Fixed half of a drone's right front arm hinge, set in the body's hollow shoulder.

- Datum: hinge centre; u inboard along the axis, y horizontal and square to it (aft), z up.
- The body grips it by a ledge round the axis: inner radius 7.9 mm, u 1.7 to 2.7. Screws of 1.7 mm enter from the front at (6.1, -6.2, 4.4), slanting 32.5° toward the arm, and from below at (8.3, 0.9, -9.4).
- The hinge pin turns in it: 4 mm shank, and a 7.3 mm head from u 9.5 to 10.8.
- Between them sit a 6.8 mm spring, seated at u 3.1, and a sliding cam with two keys, 8.6 mm over both and 1.8 wide, which must not turn.
- A PTFE shim, 7 mm across, fills u -0.2 to 0.2. The arm begins at u -0.2. A rib in it, 5.1 mm wide, points 25° aft of straight down when open and sweeps 163° aft and up. The housing stops it at both ends.
- Load: 10 N at the motor, 65 mm from the axis and 49 mm along it.
- Three 0.7 mm wires and a 0.64 mm coaxial lead pass beside the pin.
- 500,000 a year.

Bearing, cam guide and stops all refer to one axis, so one moulding holds them. Glass-filled nylon suits the load and runs against a greased steel pin.

The pin has two journals: a 4.1 mm bore at the mouth and the 7.4 mm bore round its head. Their middles are 8.5 mm apart. The mouth carries most: the stop's 141 N gives 141 x 11.3 / 8.5 = 187 N there, and with the push's own bending about 200 N, or 17 MPa. Cam and spring fill the space between, and two keyways stop the cam from turning.

Two lugs on the outer face catch the arm's rib. At 650 N mm the force is 141 N, 4.6 mm from the axis. The contact of 4.2 x 1.8 mm bears 19 MPa.

A flange of 8.6 mm radius rests against the shoulder's ledge, and two bosses take the screws. A 48° slot through the flange lets the wires past. The gate sits on a flat 0.45 mm below the flange's rim, so its stub touches nothing.

The hole for the screw from below is 4.2 mm deep, and the screw enters 4 mm. The hole ends 0.7 mm short of a keyway. At 4.7 mm deep it would leave only 0.2 mm, and so thin a skin does not fill.

The model, in CadQuery:

```python
"""Right hinge housing."""

import math
import cadquery as cq

STOUT_WALL = 1.2
GAP = 0.1
DRAFT = 1.0
GATE_ROOM = 0.45
BOSS_D = 3.8
PILOT_D = 1.4
BELLY_SCREW = (24.1, -33.4)
SHOULDER_SCREW = (29.8, -38.2, 18.4)
PIN_D = 4
CAM_T = 1.2
CAM_BORE = 7.3
KEY_R, KEY_W = 4.3, 1.8  # the cam slides on two keys at its rim
TOOTH_H = 0.7
RAMP = 30
RAMP_R = 2.8
OVER_CENTRE = 8.5
SPRING_L = 5
FRONT_JOINT, FRONT_SKEW, FRONT_ROLL, FRONT_FOLD = (31.6, -29.7, 14), 32.5, 25, 163  # folded, the legs let the battery's cap pass
SHOULDER_Z = FRONT_JOINT[2]
SHOULDER = [(-17, -6.6, 16, -13, 15), (-12, -8.6, 16.6, -13.3, 14.6), (-7, -9.9, 14.9, -12.8, 12.6), (-3, -10, 12, -11, 10.7), (-0.2, -9.8, 9.8, -9.8, 9.8)]
FRONT_SPRING_SEAT = -3.1
RIB_HALF = 2.6


def polar(r, angle):
    return r * math.cos(math.radians(angle)), r * math.sin(math.radians(angle))


def spun(profile, start=0, angle=360):
    """The polygon of (radius, x), revolved about the x axis."""
    c, s = polar(1, start)
    plane = cq.Plane(origin=(0, 0, 0), xDir=(0, c, s), normal=(0, s, -c))
    return cq.Workplane(plane).polyline(profile).close().revolve(angle, (0, 0, 0), (0, 1, 0))


def ring(d, bore, x0, x1, start=0, angle=360):
    return spun([(bore / 2, x0), (d / 2, x0), (d / 2, x1), (bore / 2, x1)], start, angle)


def rolled(body, angle):
    return body.rotate((0, 0, 0), (1, 0, 0), angle)


def loop(poles):
    """A smooth closed curve inside its control polygon."""
    poles = [q for a, b, c in zip(poles[-1:] + poles, poles, poles[1:] + poles[:1]) for q in ((a + b * 6 + c) / 8, (b + c) / 2)]
    count = len(poles)
    points = [(a + b * 4 + c) / 6 for a, b, c in zip(poles, poles[1:] + poles[:1], poles[2:] + poles[:2])]
    tangents = [(poles[2] - poles[0]) / 2] + [None] * (count - 1)
    edge = cq.Edge.makeSpline(points, tangents=tangents, periodic=True, parameters=[float(i) for i in range(count + 1)], scale=False)
    return cq.Wire.assembleEdges([edge])


def eased(rows, count):
    """Rows at even steps, on curves that pass through the given ones and never overshoot them."""
    steps = [math.hypot(b[0] - a[0], max(abs(v - u) for u, v in zip(a[1:4], b[1:4]))) for a, b in zip(rows, rows[1:])]
    rates = [[(v - u) / h for u, v in zip(a, b)] for a, b, h in zip(rows, rows[1:], steps)]
    slopes = [rates[0], *([2 * p * q / (p + q) if p * q > 0 else 0 for p, q in zip(a, b)] for a, b in zip(rates, rates[1:])), rates[-1]]
    out = []
    for i in range(count):
        s, k = i * sum(steps) / (count - 1), 0
        while k < len(steps) - 1 and s > steps[k]:
            s, k = s - steps[k], k + 1
        t, h = s / steps[k], steps[k]
        out.append([(1 + 2 * t) * (1 - t) ** 2 * a + t * (1 - t) ** 2 * h * p + t * t * (3 - 2 * t) * b + t * t * (t - 1) * h * q
                    for a, b, p, q in zip(rows[k], rows[k + 1], slopes[k], slopes[k + 1])])
    return out


def sculpt(net, axis, wall, ends=(1, 1)):
    """The room inside a smooth solid through sections of control points along axis. Its ends move in by ends x wall."""
    axis, rings = cq.Vector(axis), []
    for i, row in enumerate(net):
        middle, poles = sum(row, cq.Vector()) / len(row), []
        for j, p in enumerate(row):
            across = (row[(j + 1) % len(row)] - p).normalized() + (p - row[j - 1]).normalized()
            out = across.cross(net[min(i + 1, len(net) - 1)][j] - net[max(i - 1, 0)][j]).normalized()
            out = out * math.copysign(wall, across.cross(axis).dot(p - middle))
            if i in (0, len(net) - 1):
                out = out - axis * (out.dot(axis) + (ends[0] if i == 0 else -ends[1]) * wall)
            poles.append(p - out)
        rings.append(loop(poles))
    return cq.Solid.makeLoft(rings)


def tube(rows, wall, full=0.41, ends=(1, 1)):
    """The room in a limb along x through rows (x, y0, y1, z0, z1). full: 0.41 an ellipse, 0.7 nearly square."""
    unit, net = [(1, full), (full, 1), (-full, 1), (-1, full), (-1, -full), (-full, -1), (full, -1), (1, -full)], []
    for x, y0, y1, z0, z1 in eased(rows, 12):
        a, b = (y1 - y0) * 12 / (23 + full), (z1 - z0) * 12 / (23 + full)
        net.append([cq.Vector(x, (y0 + y1) / 2 + a * u, (z0 + z1) / 2 + b * v) for u, v in unit])
    return sculpt(net, (1, 0, 0), wall * 1.11, ends)


HOUSING_FOOT = 4.6  # height of the face on which the belly is screwed to a front hinge
RAMP_LEAD = math.radians(RAMP_R) * math.tan(math.radians(RAMP))  # rise a degree
CAM_LIFT = OVER_CENTRE * RAMP_LEAD
CAM_STACK = CAM_LIFT + CAM_T + SPRING_L
FRONT_CAM_FACE = FRONT_SPRING_SEAT - CAM_STACK
PIN_HEAD = 1.3


def stop_lug(sign):
    """A sector that ends on a flank of the arm's rib."""
    sector = ring(14.4, 7.2, -0.4, 2, 270 - 52, 104)
    side = cq.Workplane("XY", origin=(1, sign * (RIB_HALF + 10) / 2, -5)).box(4, 10 - RIB_HALF, 10)
    return sector.intersect(side)


HOUSING_END = FRONT_CAM_FACE - PIN_HEAD - 0.15


def make_left_hinge_housing():
    # x runs along the hinge, z is upright
    jx, jy, jz = FRONT_JOINT
    here = cq.Location((0, 0, 0), (0, 0, 1), -FRONT_SKEW) * cq.Location((-jx, -jy, -jz))
    level = cq.Workplane(cq.Plane(here))
    key_turn = FRONT_ROLL + FRONT_FOLD / 2
    x, y, z = SHOULDER_SCREW

    housing = spun([(0, HOUSING_END), (4.6, HOUSING_END), (4.7, -1.8), (8.3, -1.55), (8.6, -1.25), (8.6, -0.2), (0, -0.2)])
    housing = housing.union(rolled(stop_lug(-1), FRONT_ROLL)).union(rolled(stop_lug(1), FRONT_ROLL + FRONT_FOLD))

    shoulder_lug = (
        level.workplane(offset=SHOULDER_Z)
        .center(x, y + 2.025)
        .placeSketch(cq.Sketch().rect(4, 3.95).vertices().fillet(0.6))
        .extrude(z + 1.8 - SHOULDER_Z, taper=DRAFT)
        .intersect(cq.Workplane(obj=tube(SHOULDER, STOUT_WALL + GAP, ends=(1, -0.3))))
    )
    belly_boss = (
        level.workplane(offset=HOUSING_FOOT)
        .moveTo(*BELLY_SCREW)
        .circle(BOSS_D / 2)
        .extrude(SHOULDER_Z - 3 - HOUSING_FOOT, taper=-DRAFT)
    )
    key_bosses = (
        cq.Workplane("YZ", origin=(HOUSING_END, 0, 0))
        .pushPoints([polar(3.6, key_turn + a) for a in (0, 180)])
        .circle(3.6 / 2)
        .extrude(4.6)
    )
    housing = housing.union(shoulder_lug).union(belly_boss).union(key_bosses)

    housing = housing.cut(spun([
        (0, HOUSING_END - 1), (CAM_BORE / 2 + 0.08, HOUSING_END - 1), (CAM_BORE / 2, FRONT_SPRING_SEAT),
        (PIN_D / 2 + 0.05, FRONT_SPRING_SEAT), (PIN_D / 2 + 0.05, 1), (0, 1),
    ]))
    keyways = (
        cq.Workplane("YZ", origin=(HOUSING_END - 1, 0, 0))
        .transformed(rotate=(0, 0, key_turn))
        .rect(2 * KEY_R + 0.25, KEY_W + 0.14)
        .extrude(FRONT_CAM_FACE + TOOTH_H + CAM_T + 0.15 - (HOUSING_END - 1), taper=0.5)
    )
    housing = housing.cut(keyways)
    housing = housing.cut(rolled(ring(15.4, 9.9, -2.2, 0, 164, 48), FRONT_ROLL))  # way of the wires

    belly_pilot = level.workplane(offset=HOUSING_FOOT).moveTo(*BELLY_SCREW).circle(PILOT_D / 2).extrude(4.2)
    shoulder_pilot = cq.Solid.makeCylinder(PILOT_D / 2, 4.2, cq.Vector(x, y, z), cq.Vector(0, 1, 0)).moved(here)
    housing = housing.cut(belly_pilot).cut(cq.Workplane(obj=shoulder_pilot))  # the first ends 0.7 short of a keyway

    gate = cq.Workplane("XY", origin=(-2, 8.6 - GATE_ROOM, -4)).box(2, 0.4 + GATE_ROOM, 8, centered=False)
    return housing.cut(gate)


piece = make_left_hinge_housing()

result = piece.mirror("YZ")
```
